Two of these plates, one on each flank, hang a field robot's driven wheel from its steering yoke. Measured from the ground under the steering axis (x outboard, z up, mm), the yoke's side has M6 threads at (−54, 236) and (−58, 266) and 6 mm dowels at (−40, 267) and (−64, 242); the axle block has threads at (−82, 143) and (−82, 107) and dowels at (−91, 135) and (−73, 115). The distance within each pair of dowels scatters by ±0.07. The tyre, of radius 125, bulges inboard to x = −39, and the hub's bolts reach −57 within 46 of the axle. Each pair of plates takes 840 N upward and 500 N sideways at the ground, in mud and rain. We need 400 a year.

The sideways force at the ground decides this plate. At the yoke the moment is 840 × 0.052 + 500 × 0.255 = 171 N m, half of it for each plate. Laser-cut 6 mm mild steel, powder coated, is enough: the neck's narrowest 29 mm see 75 N m, so 75,000 / (6 × 29² / 6) = 89 MPa. The outline is a dog-leg, because it must pass inboard of hub and tyre and then reach back over the tyre to the yoke.

Screws go through 6.6 mm holes, and the dowels take the shear. Two round holes would not fit a pair that scatters by 0.07. So one dowel of each pair has a reamed 6.02 hole, and the other a milled slot, 6.05 wide and 7.05 long, that points at that hole. It gives along the line between them and still stops rotation. The yoke's pair stands 34.7 apart, so the moment puts 171 / 2 / 0.0347 = 2.5 kN on each dowel, or 69 MPa on the 6 × 6 mm bearing area.

The model, in build123d:

```python
"""Leg plate. Of each pair of dowels, one stands in a reamed hole and the other in a slot that points at that hole."""

import math
from collections import namedtuple
from build123d import *

TRACK, WHEELBASE = 420, 400
LEG_HALF, LEG_T = 22, 6
LEG_BOLTS = [(-54, 236), (-58, 266), (-82, 143), (-82, 107)]
YOKE_PINS, AXLE_BLOCK_PINS = [(-40, 267), (-64, 242)], [(-91, 135), (-73, 115)]
DOWEL_SLOT_W, DOWEL_SLOT_TRAVEL = 6.05, 0.5
PIN_FIT = 0.02
HOME = Location()
HALF_TURN = Rot(0, 0, 180)
ALONG_X, ALONG_Y = Rot(0, 90, 0), Rot(-90, 0, 0)
CORNERS = [Pos(s * TRACK / 2, e * WHEELBASE / 2, 0) * (HOME if s > 0 else HALF_TURN) for e in (-1, 1) for s in (1, -1)]
CLEARANCE = {2.9: 3.4, 3: 3.4, 3.9: 4.5, 4: 4.5, 5: 5.5, 6: 6.6, 8: 9}
CUT = Mode.SUBTRACT
FACING = {"+X": ALONG_X, "-X": Rot(0, -90, 0), "+Y": ALONG_Y, "-Y": Rot(90, 0, 0), "+Z": HOME, "-Z": Rot(180, 0, 0)}
Dowels = namedtuple("Dowels", "name d length sunk places frames body kind", defaults=([HOME], "base", "ISO2338"))  # each is pressed so deep into the face that its place lies on


def side(y):
    """Sketches in x and z, and extrudes toward -y."""
    return Plane.XZ.offset(-y)


def on(face, at, points=((0, 0),)):
    """Places on the face that looks this way, each given by its two other coordinates."""
    k = "XYZ".index(face[1])
    return [Pos(*p[:k], at, *p[k:2]) * FACING[face] for p in points]


def outline(*corners, mode=Mode.ADD):
    """A polygon in the open sketch. A third number rounds that corner, or chamfers it if negative."""
    runs = []
    for k, (x, y, *size) in enumerate(corners):
        p = Vector(x, y)
        a, b = ((Vector(*corners[j % len(corners)][:2]) - p).normalized() for j in (k - 1, k + 1))
        half, r = math.radians(a.get_angle(b)) / 2, size[0] if size else 0
        back = r / math.tan(half) if r > 0 else -r
        middle = [p + (a + b).normalized() * (r / math.sin(half) - r)] if r > 0 else []
        runs.append([p + a * back, *middle, p + b * back] if r else [p])
    edges = []
    for run, after in zip(runs, runs[1:] + runs[:1]):
        if len(run) > 1:
            edges.append(Edge.make_three_point_arc(*run) if len(run) == 3 else Edge.make_line(*run))
        if (run[-1] - after[0]).length > 1e-6:
            edges.append(Edge.make_line(run[-1], after[0]))
    face = Face(Wire(edges))
    add(face if face.normal_at().Z > 0 else -face, mode=mode)


def discs(points, d, mode=Mode.ADD):
    with Locations(*points):
        Circle(d / 2, mode=mode)


def free(dowels):
    return round(dowels.d + PIN_FIT, 2)


def both_sides(y, points):
    return on("+Y", y, points) + on("-Y", -y, points)


def slots(places, width, travel, depth):
    """Slots down from these places, along the x of each."""
    with BuildSketch(*map(Plane, places)) as plan:
        SlotCenterToCenter(2 * travel, width)
    extrude(plan.sketch, -depth, mode=CUT)


YOKE_DOWELS = Dowels("Yoke dowel", 6, 14, 8, both_sides(LEG_HALF, YOKE_PINS), CORNERS, "leg")
LEG_DOWEL_HOLES = [YOKE_PINS[0], AXLE_BLOCK_PINS[0]]
LEG_DOWEL_SLOTS = [Pos(x, LEG_T / 2, z) * Rot(0, -math.degrees(math.atan2(z - hole_z, x - hole_x)), 0) * FACING["+Y"] for (hole_x, hole_z), (x, z) in (YOKE_PINS, AXLE_BLOCK_PINS)]

with BuildPart() as plate:
    with BuildSketch(side(LEG_T / 2)):
        outline((-98, 96, 6), (-66, 96, 6), (-66, 166, 30), (-42, 230, 20), (-36, 256, 6), (-30, 262, 3), (-30, 276, 3), (-71, 276, 5), (-72, 242, 30), (-98, 162, 40))
        discs(LEG_BOLTS, CLEARANCE[6], CUT)
        discs(LEG_DOWEL_HOLES, free(YOKE_DOWELS), CUT)
    extrude(amount=LEG_T)
    slots(LEG_DOWEL_SLOTS, DOWEL_SLOT_W, DOWEL_SLOT_TRAVEL, LEG_T)

result = plate.part
```
